On each side of our classroom robot's nose, a short ear carries one end of a tilting sensor. This part fixes the ear to the nose post. A pupil puts it in from outside and pulls it out again by the fingers.

Measured inward from the post's outer face:
- The post is 7.8 thick, then comes a 0.2 gap, then the ear, also 7.8 thick.
- Both have a round 4.9 hole on one axis, with mouths 6.2 across and 0.8 deep on each face.

The sensor weighs about 25 g and hangs some 20 mm ahead, so friction must hold the ear against 5 N mm. Release should take about 20 N. The outer end must stop against the post, and should accept a cross axle, 4.8 over its tips with 1.85 blades, for pupils' own additions. Nothing limits the space outside. Volume is 200,000 a year.

Two pieces of 7.8 have to be joined from one side, so the stem is 15.9 long and snaps behind the ear's far ledge with a 5.3 lip. PA6 lets that lip close through a 4.9 hole many times.

The stem is a 4.8 tube, split at its tip. A window from 2.6 to 10.2 along the stem frees the middle lip. That lip is only 5.05, because the strips beside the window are held at both ends and give less. Ribs of 5.0 diameter in each hole supply the friction that holds the ear's angle.

The head is 7 in diameter, too large for the 6.2 mouth, so it stops on the post. It is 7.8 long, with a 6.3 waist between its flanges for fingertips to pull on.

A cross socket runs 6.5 deep from the outer end and leaves a 1.3 floor. It is 0.04 under the axle's size, and a 1.2 slit through the waist lets the head give round the axle.

CAD program (OpenSCAD, mm):

```openscad
// Stop pin.

$fn = 96;

M = 8;
PLAY = 0.1;  // each face stands this far inside its module
BEAM_H = 7.8;
SLIT = 1.2;
DRAFT = 0.5;
WALL = 1.3;
PIN_D = 4.8;
PIN_BORE = 3.2;
PIN_L = M - PLAY;
LIP_D = 5.3;
LIP_L = 0.75;
LEAD_IN = 0.45;
LET_GO = 0.2;
RIB_D = 5;  // friction ribs
RIB_W = 0.8;
RIB_L = 4.6;
SPLIT_W = 1.2;
SPLIT_L = 4.5;
RIDGE_LIP_D = 5.05;  // a long pin's middle lip is low, as the legs beside its window are held at both ends
WINDOW_L = 7.6;
WINDOW_X = 6.4;
AXLE_D = 4.8;
BLADE = 1.85;
AXLE_GRIP = 0.04;
BUSH_D = 7;
BUSH_H = 3.8;
BUSH_WAIST = 6.3;
BUSH_FLANGE = 1;

tip = M + PIN_L;
eps = 0.01;

// How far a drafted wall leans over that depth.
function lean(depth) = depth * tan(DRAFT);

// A lip's [radius, height] points, from its end back to the stem.
function lip(end, d, end_r) = [
    [end_r, end],
    [d / 2, end - LEAD_IN],
    [d / 2, end - LIP_L + LET_GO],
    [PIN_D / 2, end - LIP_L]
];

module cross(blade = BLADE - AXLE_GRIP, across = AXLE_D - AXLE_GRIP) {
    intersection() {
        union() {
            square([2 * across, blade], center = true);
            square([blade, 2 * across], center = true);
        }
        circle(d = across);
    }
}

// The stem and the bush that stops on the post, turned about X.
// The lips are ramped both ways: the pin is meant to pull out, at about 20 N.
module body() {
    rotate([0, 90, 0])
        rotate_extrude()
            polygon(concat(
                [
                    [0, -BEAM_H],
                    [0, 0],
                    [PIN_BORE / 2 - lean(tip), 0],
                    [PIN_BORE / 2, tip]
                ],
                lip(tip, LIP_D, PIN_D / 2 - PLAY),
                lip(tip - M, RIDGE_LIP_D, PIN_D / 2),
                [
                    [PIN_D / 2, 0],
                    [BUSH_D / 2, 0],
                    [BUSH_D / 2, -BUSH_FLANGE],
                    [BUSH_WAIST / 2, -BUSH_FLANGE],
                    [BUSH_WAIST / 2, BUSH_FLANGE - BEAM_H],
                    [BUSH_D / 2, BUSH_FLANGE - BEAM_H],
                    [BUSH_D / 2, -BEAM_H]
                ]
            ));
}

module ribs() {
    for (k = [0, 1])
        translate([(k + 0.5) * M, 0, 0])
            rotate([90, 0, 90])
                linear_extrude(RIB_L, center = true)
                    intersection() {
                        difference() {
                            circle(d = RIB_D);
                            circle(r = PIN_D / 2 - 0.3);
                        }
                        square([2 * RIB_D, RIB_W], center = true);
                    }
}

difference() {
    union() {
        body();
        ribs();
    }

    // split at the tip
    translate([tip, 0, 0])
        cube([2 * SPLIT_L, SPLIT_W, M], center = true);

    // window beside the middle lip
    translate([WINDOW_X, 0, 0])
        cube([WINDOW_L, SPLIT_W, M], center = true);

    // axle hole
    translate([-BEAM_H - eps, 0, 0])
        rotate([90, 0, 90])
            linear_extrude(BEAM_H - WALL + eps)
                cross();

    // lets the bush give round an axle
    translate([-BEAM_H / 2 - 0.5, 0, 0])
        cube([BUSH_H, SLIT, M], center = true);
}
```
